- The face to which users bolt tools on a robot arm: ISO 9409-1-50-4-M6, with Ø63 spigot, Ø31.5 recess, four M6 on Ø50 at 45° and a Ø6 pin hole at x = 25.
- Datum: that face, z into the arm.
- It hangs from a force sensor's hub, whose underside is at z = 18: Ø10 bore, six holes for M4 on Ø21 (first at 30°), Ø4.03 pin hole at x = 11.5. The screws enter 7 mm.
- Round the hub the sensor is Ø70, from z = 41 Ø82. An O-ring at z = 43.5 seals on a Ø83 bore.
- From z = 46.55 the sensor is Ø90. Nothing but hub and O-ring may touch.
- An M8 x 0.5 panel socket with a Ø11 flange screws in from +x at z = 35.65.
- Load: 12.5 kg; overload 75 N m, tipping or twisting.
- IP54; 4,000 a year.

The sensor must feel everything, so this part is a cup held only by a post in its middle. The post is Ø30 and takes six M4 screws, a pressed pin and a Ø9.97 pilot. At 75 N m of tipping the worst screw sees 2 × 75 / (6 × 0.0105) = 2.4 kN.

Tool holes must not open into the cup, or water gets in. The floor is therefore 14 mm deep over the M6 threads, which leaves nearly 2 mm beyond the drill's point. Outside Ø60 there are no M6 threads, and the floor drops to z = 9.5 to save weight.

The cup's wall is Ø90 outside and Ø83 inside, and 3.5 mm is enough for the socket's seat and fine thread. It ends at z = 46.05, 0.5 mm short of the sensor's shoulder.

The socket's flange needs a flat to seal on. A plain round wall falls away 0.34 mm under the flange's edge, which misses IP54, so the socket's hole has a Ø12 spot face down to x = 44.5. That leaves 3 mm of wall, or six turns of thread.

Most surfaces are round, so it is turned from 6061-T6 bar; the floor round the post is milled.

The model, in build123d:

```python
"""Tool flange."""

import math
from types import SimpleNamespace as Sizes
from build123d import *

WRIST_3 = 116.55
PRESS = 0.02  # interference on diameter, of ground pins in reamed holes
SEAT = 0.01  # bearing seats, k5
PILOT = 0.03  # clearance of a spigot
SHIM_T = 0.2  # on each race of an output bearing, picked in steps of 0.02 to the measured seat: ring and retainer are screwed down solid, and pinch the race by one step at most
LEAD_IN = 0.5
PITCH = {2.5: 0.45, 3: 0.5, 4: 0.7, 5: 0.8, 6: 1, 8: 1.25}
TAP_DRILL = {2.5: 2.05, 3: 2.5, 4: 3.3, 5: 4.2, 6: 5, 8: 6.8}
DOWEL_L = 8
BALL_W = 7
SEAL_W = 4
WAVE = Sizes(high=1.7, w=3, nested=3, bite=0.1)  # washers that preload the rotor's bearings by more than the gear's thrust and the rotor's weight
REAR_T = 4
REAR_LIP = 1.5
HUB_WALL = 3
STAR_RISE = 2.5
STAR_T = 2
LINING_T = 0.8
WASHER_T = 1
DISC_CONE = 0.4
SPIRAL = Sizes(t=0.5, wall=1.3, groove=0.4, spigot=0.8)  # retaining ring on the rotor's end, and the spigot of the encoder hub under it
ENCODER_T, ENCODER_GAP = 2.5, 1.4  # ring to board: 0.5 of air over the read head
ENCODER_HUB = Sizes(wall=3.4, high=6.5, screw_z=4, flat=0.4, flat_l=5, screw=4, tip=2)
BOARD_T = 1.6
LEAD_NOTCH = (7, 12)
BRIDGE_T = 1.5
RATIO, EFFICIENCY = 100, 0.75  # of the gears
CAM_NOSE = 5.5  # of a rotor shaft beyond the wave generator, for its circlip and the bore's seal


def module(**sizes):
    """A module's sizes, with the heights that follow from its stack of parts."""
    s = Sizes(**sizes)
    lift = round(s.motor.torque * RATIO * EFFICIENCY)
    s.rated = min(lift, s.gear.rated)  # N m that motor and gear give without end, for the gear's whole life
    s.amps = round(min(lift, s.gear.mean) / (RATIO * EFFICIENCY * s.motor.per_amp), 1)  # the controller holds a cycle's mean torque to the gear's limit
    s.peak_amps = round(s.peak / (RATIO * EFFICIENCY * s.motor.per_amp), 1)
    s.room_r = s.r - s.wall
    s.post_r = s.room_r - 4.5
    s.board_r = s.room_r - 0.5
    s.board_seat_r = s.room_r + 0.4
    s.way_r = s.board_r - LEAD_NOTCH[0] / 2
    s.pot_r = s.motor.od / 2 + s.pot_wall
    s.ear_r = s.pot_r + 1.5
    s.pot_bore_r = s.motor.od / 2 - s.motor.rim + 0.6  # as cast
    s.cam_d = s.ball.bore - 2
    s.hub_r = s.ball.od / 2 + HUB_WALL
    s.tail_d = s.ball.bore - 1
    s.z_roller = s.ring.recess - s.foot
    s.z_retainer = s.z_roller + s.roller.w
    s.z_outer_seat = s.z_roller - SHIM_T
    s.z_inner_seat = s.z_retainer + SHIM_T
    s.z_cup = s.z_retainer + s.retainer.t + 1
    s.z_ceiling = s.z_cup - s.flange.hub_t
    s.z_gear = s.z_cup + s.gear.length
    s.z_spline = s.z_gear - s.gear.w
    s.z_shoulder = s.z_spline + s.gear.screw + 6
    s.z_floor = s.z_retainer + 5 if s.coupling else s.z_shoulder
    s.z_nose = s.z_spline - CAM_NOSE
    s.z_front = s.z_gear + SEAL_W + WAVE.high
    s.z_hub = s.z_front + BALL_W
    s.z_drum = s.z_hub + 0.8
    s.z_stack = s.z_drum + s.motor.shoulder
    s.z_bulkhead = s.z_stack - s.motor.overhang - 1
    s.z_stack_top = s.z_stack + s.motor.stack
    s.z_pot = s.z_stack_top + s.motor.overhang + 1
    s.z_deck = s.z_pot + REAR_T
    s.z_rear = s.z_deck - REAR_LIP - BALL_W
    s.z_star = s.z_deck + STAR_RISE
    s.z_washer = s.z_star + STAR_T + LINING_T
    s.z_disc = s.z_washer + WASHER_T
    s.z_shim = s.z_disc + s.disc.t + DISC_CONE
    s.z_encoder = s.z_star + s.brake_l
    s.z_spiral = s.z_encoder + SPIRAL.spigot
    s.z_board = s.z_encoder + ENCODER_T + ENCODER_GAP
    s.z_parts = s.z_board + BOARD_T
    s.z_ring = s.z_parts + ENCODER_GAP
    s.z_tail = s.z_ring + ENCODER_HUB.high
    s.z_bridge = s.z_parts + s.standoff
    s.z_cap_seat = s.z_bridge + BRIDGE_T + s.cap_standoff
    return s


SMALL = module(
    name="Small", r=45, foot=60, band=9, rim=35, top=64, cap_edge=8, posts=(60, 180, 300),
    wall=3, pot_wall=4, ears=(30, 150, 210, 330), cap_wall=2.3, standoff=12, cap_standoff=7, peak=54, speed=180, coupling=None,
    ring=Sizes(r=43.5, t=2.5, rim=0, recess=5.5, circle=40.8, n=8, m=2.5, screw=8),
    roller=Sizes(bore=60, od=76, w=8, d=3, kn=8.7, grams=(50, 40)),
    flange=Sizes(shoulder=32.5, hollow=22, hub_t=8, seal_od=71),
    retainer=Sizes(r=32.5, t=3, circle=26, n=6, m=3, screw=8),
    gear=Sizes(size=20, rated=52, mean=64, od=70, w=7.5, length=28.8, pd=50.8, hatch=55, circle=31, m=3, screw=12, boss=32, boss_t=4.3, bore=16, boss_circle=12, boss_m=5, boss_screw=14, pin=(3, 8), pin_circle=13.1, grams=(130, 56, 65)),
    motor=Sizes(od=60, stack=10, overhang=4.5, gap_d=43, bore=33, shoulder=1.5, rim=1.8, torque=0.5, per_amp=0.13, wire="AWG20", paths=1, grams=(68, 55, 45)),
    ball=Sizes(bore=20, od=32, code="ball bearing 61804-2Z, 20 x 32 x 7", seal_od=28), wave=Sizes(t=0.3, waves=3, free=2.4, newtons=38), shaft_bore=14, cam_flat=0.4, cam_groove=17,
    tube=Sizes(od=13, bore=10, bush=15), encoders=(34.5, 30), magnet_bore=22, key_angle=215,
    pin_r=25, lining_od=35, circlip_t=1.2, brake_l=6.6, disc=Sizes(od=34.6, bore=19.4, t=0.4, free=1.2, newtons=76),  # slips at 0.75 N m
    supply_amps=2.5, fuse=3, brake_angle=105, lead_angle=262, plugs={"J1": (27, 148), "J2": (24, 0), "J3": (25, 262), "J4": (29, 78)},
    motor_loop=22, slack=Sizes(axis=36, port=37, motor=65, brake=27))
FLANGE_L = WRIST_3 - SMALL.foot - SMALL.band
ISO = Sizes(spigot=63, rise=6.5, recess=31.5, depth=6.2, circle=25, m=6, pin=6)  # ISO 9409-1-50-4-M6
CUP = Sizes(room_r=41.5, gap=0.5, floor=14, post_r=15, post=18, pilot_r=5, circle=10.5, screws=6, pin_r=11.5, pin_d=4, moat=(30, 9.5))
SENSOR = Sizes(r=41, waist=(35, 41), shoulder=1, web=7, window=(15.5, 23.5), spoke=10, ledge=29, spacer=1, board_r=31.5, circle=27.5, groove=(42.2, 44.8), groove_r=39.9)
SOCKET_Z = 35.65
SOCKET_SEAT = Sizes(d=12, x=44.5)  # spot face for the socket's flange, which is 11 wide


def tan(angle):
    return math.tan(math.radians(angle))


def polar(r, angle, *z):
    return (r * math.cos(math.radians(angle)), r * math.sin(math.radians(angle)), *z)


def evenly(count, start=0):
    return [start + 360 * k / count for k in range(count)]


def chamfered(profile):
    """A closed outline of (r, z) corners; a third number chamfers that corner."""
    points = []
    for k, (r, z, *cut) in enumerate(profile):
        if not cut:
            points.append((r, z))
            continue
        for other in (profile[k - 1], profile[(k + 1) % len(profile)]):
            share = cut[0] / math.dist((r, z), other[:2])
            points.append((r + (other[0] - r) * share, z + (other[1] - z) * share))
    return points


def half_section(profile, plane=Plane.XZ, blends=()):
    """The sketch of a turned shape: about z, or about x on Plane.ZX. blends: corners, each with its radius."""
    with BuildSketch(plane) as section:
        with BuildLine():
            Polyline(*chamfered(profile), close=True)
        make_face()
        for corner, radius in blends:
            fillet(section.vertices().sort_by_distance((*corner, 0))[0], radius)
    return section.sketch


def turned(profile):
    with BuildPart() as piece:
        revolve(half_section(profile), Axis.Z)
    return piece.part


def hole(at, along, d, depth, **more):
    """A drilled hole; depth is that of its full diameter."""
    return dict(at=tuple(at), along=tuple(along), d=d, depth=depth, **more)


def tapped(at, along, m, engaged):
    """A tapped hole for a screw that goes in so far, or through a wall so thick."""
    thread = round(engaged + 2 * PITCH[m], 1)
    return hole(at, along, TAP_DRILL[m], round(thread + 1.7 * PITCH[m], 1), tap=m, tap_depth=thread)


def reamed(at, along, d, depth):
    return hole(at, along, round(d - 0.2, 1), depth, ream=d)


def drilled(holes):
    """What the drills, taps, reamers and countersinks take away."""
    tools = []
    for h in holes:
        r, depth = h.get("ream", h["d"]) / 2, h["depth"]
        side = [(r, 0), (r, depth)]
        if "tap" in h:
            side = [(h["tap"] / 2, 0), (h["tap"] / 2, h["tap_depth"]), (r, h["tap_depth"]), (r, depth)]
        if "countersink" in h:
            side = [(h["countersink"] / 2, 0), (side[0][0], h["countersink"] / 2 - side[0][0]), *side[1:]]
        point = 0 if h.get("flat") else h["d"] / 2 / tan(59)
        tools.append(Plane(h["at"], z_dir=h["along"]).location * turned([(0, 0), *side, (0, depth + point)]))
    return tools


ISO_BOLTS = evenly(4, 45)


def tool_flange_profile():
    top, pilot = FLANGE_L - SENSOR.shoulder - CUP.gap, CUP.pilot_r - PILOT / 2
    return [(0, ISO.depth), (ISO.recess / 2, ISO.depth), (ISO.recess / 2, 0, LEAD_IN), (ISO.spigot / 2, 0, LEAD_IN), (ISO.spigot / 2, ISO.rise), (SMALL.r, ISO.rise, 3), (SMALL.r, top, 0.3),
            (CUP.room_r, top, 0.8), (CUP.room_r, CUP.moat[1]), CUP.moat, (CUP.moat[0], CUP.floor), (CUP.post_r, CUP.floor), (CUP.post_r, CUP.post), (pilot, CUP.post), (pilot, CUP.post + 3, LEAD_IN), (0, CUP.post + 3)]


def tool_face_holes():
    holes = [*(tapped(polar(ISO.circle, a, 0), (0, 0, 1), ISO.m, 7) for a in ISO_BOLTS), reamed((ISO.circle, 0, 0), (0, 0, 1), ISO.pin + SEAT, 7)]
    return [{**h, "countersink": ISO.m + 2 * LEAD_IN} for h in holes]


def tool_post_holes():
    screws = [tapped(polar(CUP.circle, a, CUP.post), (0, 0, -1), 4, 7) for a in evenly(CUP.screws, 30)]
    return [*screws, reamed((CUP.pin_r, 0, CUP.post), (0, 0, -1), CUP.pin_d - PRESS, DOWEL_L / 2 + 1)]


def socket_hole():
    return hole((SMALL.r, 0, SOCKET_Z), (-1, 0, 0), 7.5, 7, tap=8, tap_depth=5.5, pitch=0.5)


def socket_seat():
    """The flat on which the socket's flange seals, cut from just outside the round wall."""
    start = SMALL.r + 1
    return hole((start, 0, SOCKET_Z), (-1, 0, 0), SOCKET_SEAT.d, start - SOCKET_SEAT.x, flat=True)


with BuildPart() as flange:
    revolve(half_section(tool_flange_profile()), Axis.Z)
    add(drilled([socket_seat()]), mode=Mode.SUBTRACT)
    add(drilled([*tool_face_holes(), *tool_post_holes(), socket_hole()]), mode=Mode.SUBTRACT)

result = flange.part
```
